- Fixed axle of a hub-motor drive wheel on a 36 kg floor robot; 8,000 a year.
- Datum: outer face of the chassis plate, z outward. The plate is 2.66 mm thick. Its hole is 12.3 mm round with flats 10.3 mm apart; an M12 nut, 10.8 mm high, clamps behind it.
- A loose spacer fills z 0 to 12.
- Two 6201 bearings (12 mm bore) sit at z 12 to 22 and 46 to 56. Their inner rings stand still and must slide on by hand.
- The motor's stator is pressed on at z 32 to 44: bore 15.98 mm, key 4.9 mm wide with its underside 6.3 mm from the axis.
- Three AWG22 and seven AWG28 leads start beside the stator at z below 32 and must leave at the chassis end.
- The hub is closed at z 57.
- Load: 177 N at z 38, three times that over steps; 6 N m peak torque.

The bearings, the stator and ten leads all share this one shaft, so it is turned from C45 and then milled.

- The 16 mm middle runs from z 22 to 46. Its shoulders locate both bearings, and the stator presses onto it.
- The journals are 11.98 mm, so the rings slide on and no pressing force goes through the balls.
- Flats 10 mm apart stop the axle turning in the plate. The M12 thread ends at z -14, past the nut.
- A 6 mm bore carries the leads from z 32 to the chassis end, so they need no groove across the thread and bearing seats. A 5 mm wide window at z 23 to 32 opens into it beside the stator, and the leads are threaded in after pressing.
- The keyway is in line with the window, with its floor 6.2 mm from the axis.

In the thread's core, the weakest section, 3 × 177 N × 38 mm = 20 N m acts on about 81 mm³. That gives 250 MPa. The nut's pull comes on top: tightened to 10 N m, it is about 10 N m / (0.2 × 12 mm) = 4.2 kN on 48 mm², or 87 MPa. Together that is 337 MPa, below the yield of cold-drawn C45 (about 410 MPa) but above that of normalised bar (about 305 MPa). So the axle is turned from cold-drawn bar, and its nut is set to 10 N m with threadlocker. The 80 N m usual for a solid M12 of class 8.8 would put some 690 MPa on the hollow thread and overstretch it.

The model, in FreeCAD:

```python
"""Wheel axle."""

import math
import FreeCAD as App
import Part
from FreeCAD import Vector

SIDES = (1, -1)

WHEEL_BEARING = (12, 32, 10)
JOURNAL_R = (WHEEL_BEARING[0] - 0.02) / 2  # f6: the inner rings stand still under their load, and slide on by hand
AXLE_END, AXLE_FLATS, AXLE_BORE, AXLE_BORE_END = -14, 10, 6, 32
AXLE_SLOT, AXLE_KEYWAY, KEYWAY_FLOOR, AXLE_WINDOW, WINDOW_FLOOR = 5, (16, 43), 6.2, (23, AXLE_BORE_END), 1.2
AXLE_PROFILE = [(0, AXLE_END), (4.8, AXLE_END), (JOURNAL_R, AXLE_END + 1.2), (JOURNAL_R, 22), (7.5, 22), (8, 22.5), (8, 45.5), (7.5, 46),
                (JOURNAL_R, 46), (JOURNAL_R, 55.5), (5.5, 56), (0, 56)]


def block(xs, ys, zs):
    return Part.makeBox(xs[1] - xs[0], ys[1] - ys[0], zs[1] - zs[0], Vector(xs[0], ys[0], zs[0]))


def turned(profile):
    """A half section (r, z) revolved about the z axis."""
    points = [Vector(r, 0, z) for r, z in profile]
    section = Part.Face(Part.makePolygon(points + points[:1]))
    return section.revolve(Vector(0, 0, 0), Vector(0, 0, 1), 360)


def slot(floor, zs):
    """A slot with rounded corners, open towards +y."""
    solid = block((-half, half), (floor, floor + 10), zs)
    return solid.makeFillet(2.45, [e for e in solid.Edges if e.BoundBox.YLength > 9])


r, half = AXLE_BORE / 2, AXLE_SLOT / 2
axle = turned(AXLE_PROFILE)
axle = axle.cut(turned([(0, AXLE_END), (r, AXLE_END), (r, AXLE_BORE_END), (0, AXLE_BORE_END + r / math.tan(math.radians(70)))]))
for s in SIDES:
    axle = axle.cut(block(sorted((s * AXLE_FLATS / 2, s * 8)), (-8, 8), (AXLE_END, 2)))
axle = axle.cut(slot(KEYWAY_FLOOR, AXLE_KEYWAY))
axle = axle.cut(slot(WINDOW_FLOOR, AXLE_WINDOW))  # the leads are threaded in here once the stator is on

result = axle.removeSplitter()
Part.show(result)
```
